On top of a busway plug-in unit, a safety hook slides along two parallel rods. Please design the part that holds them, 2,000 a year, for indoor use.

Measure x to the right from the box's middle, y from its back toward the busway, and z up from its top wall. The rods come from the left. Their 8 mm shoulders end at x = 50, y = −11, z = 20.5 and 32, and M5 threads continue beyond.

The part stands on a rail's foot at z = 2. Tapped M5 points lie below it at y = −19, x = −79, −68.5 and 33. The rail's inside bend begins at y = −4, and its upper lip has its top at z = 25. The hook moves above z = 11.5, left of x = 27.

The hook's spring pulls the upper rod left with 9 N (27.4 mm × 0.32 N/mm).

The rods need one upright face at x = 50, and the screws need a flat foot, so the part is an angle. I cut it by laser from 2.5 mm S235, bend it twice and zinc plate it.

The foot runs from x = −88 to the upright and uses all three screw points. Its rear edge stops at y = −4.5, clear of the rail's bend. With 3.7 mm screw heads on it, the top is at z = 8.2, which leaves 3.3 mm under the hook.

The rod holes are 5.2 mm, closer than the 5.5 mm screw holes, because they set the rods' spacing. The upright is 16 mm wide at its root. The spring bends it by 9 × 27.5 = 248 Nmm, or about 15 MPa.

A flange along the front edge stiffens the upright beside the rod holes. It starts at z = 12, so its bend stays clear of the foot's bend. A tongue also passes over the rail, 1.5 mm above its lip.

The part in FreeCAD (millimetres):

```python
"""Rod carrier."""

import FreeCAD as App
import Part
from FreeCAD import Vector

STRIP = 2
PLATE = 2.5
M5_CLEAR = 5.5
RAIL_FOOT = 28
RAIL_H = 25
RAIL_SCREWS = [(x, -19) for x in (-79, -68.5, 68.5, 79)]
CARRIER_SCREWS = [*RAIL_SCREWS[:2], (33, -19)]
ROD_Y, LOWER_ROD_Z, UPPER_ROD_Z, ROD_X = -11, 20.5, 32, 50


def bent(t, start, corner, end):
    """The section of a sheet bent square along this middle line, with the inner radius t."""
    before = (corner - start).normalize()
    after = (end - corner).normalize()
    centre = corner + (after - before) * (1.5 * t)
    middle = (before - after).normalize()
    outer = [centre - after * (2 * t), centre + middle * (2 * t), centre + before * (2 * t)]
    inner = [centre + before * t, centre + middle * t, centre - after * t]
    start_out, start_in = start - after * (t / 2), start + after * (t / 2)
    end_out, end_in = end + before * (t / 2), end - before * (t / 2)
    edges = [
        Part.LineSegment(start_out, outer[0]),
        Part.Arc(*outer),
        Part.LineSegment(outer[2], end_out),
        Part.LineSegment(end_out, end_in),
        Part.LineSegment(end_in, inner[0]),
        Part.Arc(*inner),
        Part.LineSegment(inner[2], start_in),
        Part.LineSegment(start_in, start_out),
    ]
    return Part.Face(Part.Wire([e.toShape() for e in edges]))


level, upright, front, top = STRIP + PLATE / 2, ROD_X + PLATE / 2, -RAIL_FOOT, 43

foot = bent(
    PLATE, Vector(0, -4.5, level), Vector(upright, -4.5, level), Vector(upright, -4.5, top)
).extrude(Vector(0, front + 3 * PLATE + 4.5, 0))
strip = Part.makeBox(ROD_X - 6 + 88, -4.5 - front, PLATE, Vector(-88, front, STRIP))
wing = Part.makeBox(PLATE, 12 - ROD_Y, top - RAIL_H - 1.5, Vector(ROD_X, ROD_Y, RAIL_H + 1.5))
flange = bent(
    PLATE,
    Vector(upright, ROD_Y, 12),
    Vector(upright, front + PLATE / 2, 12),
    Vector(ROD_X + 16, front + PLATE / 2, 12),
).extrude(Vector(0, 0, top - 12))
carrier = foot.multiFuse([strip, wing, flange]).removeSplitter()

holes = [Part.makeCylinder(M5_CLEAR / 2, PLATE, Vector(x, y, STRIP)) for x, y in CARRIER_SCREWS]
holes += [
    Part.makeCylinder(5.2 / 2, PLATE, Vector(ROD_X, ROD_Y, z), Vector(1, 0, 0))
    for z in (LOWER_ROD_Z, UPPER_ROD_Z)
]
carrier = carrier.cut(holes)

result = carrier
Part.show(result)
```
